Two upright plates carry the shoulder of a small robot arm. Each is fixed to the turntable it stands on by one of these brackets, the same piece for both, so 600 a year.

Datum: the plate's face is y = 0, the turntable's top is z = 0, x runs along the plate.

- Turntable: M3 threads at (±8.5, 12.5).
- Plate: 3.4 mm holes for M3 at x = ±6, z = 13.5.
- Above z = 16 the moving arm passes 7 mm from the plate. Bracket and 3 mm screw heads must stay inside that.
- Driven into the bench, the arm rocks the two plates along x with 10 N m, half of it on each bracket.

Rocking 5 N m across foot screws 17 mm apart puts 294 N on one of them. That screw sits 11 mm from the middle of the wall's thickness, so where the bend runs into the wall, half the bracket's width, 17 mm, sees about 3,240 N mm. In 3 mm sheet that is 127 MPa, and 5052-H32 yields at 160 MPa or more. Two millimetres would more than double it, and the bracket would stay bent.

Three millimetres of wall and 3 mm of screw head also leave 1 mm to the passing arm.

One fold makes the piece: a 34 mm wide angle, 20 high with a 17 mm foot, bent at an inside radius equal to the thickness so that the 5052 doesn't crack. The holes are drilled after folding, since they lie close to the bend and would otherwise shift with it. They are symmetrical about the middle, so the same bracket serves either plate.

CAD program (CadQuery, mm):

```python
"""Turret bracket. The wall's back lies on y = 0 and the foot points to +y."""

import math
import cadquery as cq


def both_sides(points):
    """The points and their mirror images across the y axis."""
    return [*points, *[(-x, *rest) for x, *rest in reversed(points)]]


CLEAR = {2: 2.4, 3: 3.4, 4: 4.5, 5: 5.5}
PLATE_T = 3
BRACKET_W = 34
BRACKET_H = 20
BRACKET_FOOT = 17
BRACKET_WALL_HOLES, BRACKET_FOOT_HOLES = both_sides([(6, 13.5)]), both_sides([(8.5, 12.5)])

half, root = BRACKET_W / 2, 2 * PLATE_T

foot = (
    cq.Workplane("XY")
    .polyline(both_sides([(half, root), (half, BRACKET_FOOT - 4), (half - 4, BRACKET_FOOT)]))
    .close()
    .extrude(PLATE_T)
    .edges("|Z and (not <Y)")
    .fillet(1)
)

wall = (
    cq.Workplane("XZ")
    .polyline(both_sides([(half, root), (half, BRACKET_H - 3), (half - 6, BRACKET_H)]))
    .close()
    .extrude(-PLATE_T)
    .edges("|Y and (not <Z)")
    .fillet(1)
)

# The bend has an inside radius of PLATE_T
inner_mid = root - PLATE_T * math.sqrt(0.5)
outer_mid = root - root * math.sqrt(0.5)
bend = (
    cq.Workplane("YZ")
    .moveTo(root, 0)
    .lineTo(root, PLATE_T)
    .threePointArc((inner_mid, inner_mid), (PLATE_T, root))
    .lineTo(0, root)
    .threePointArc((outer_mid, outer_mid), (root, 0))
    .close()
    .extrude(half, both=True)
)

foot_holes = cq.Workplane("XY").pushPoints(BRACKET_FOOT_HOLES).circle(CLEAR[3] / 2).extrude(PLATE_T)
wall_holes = cq.Workplane("XZ").pushPoints(BRACKET_WALL_HOLES).circle(CLEAR[3] / 2).extrude(-PLATE_T)

result = foot.union(bend).union(wall).cut(foot_holes).cut(wall_holes)
```
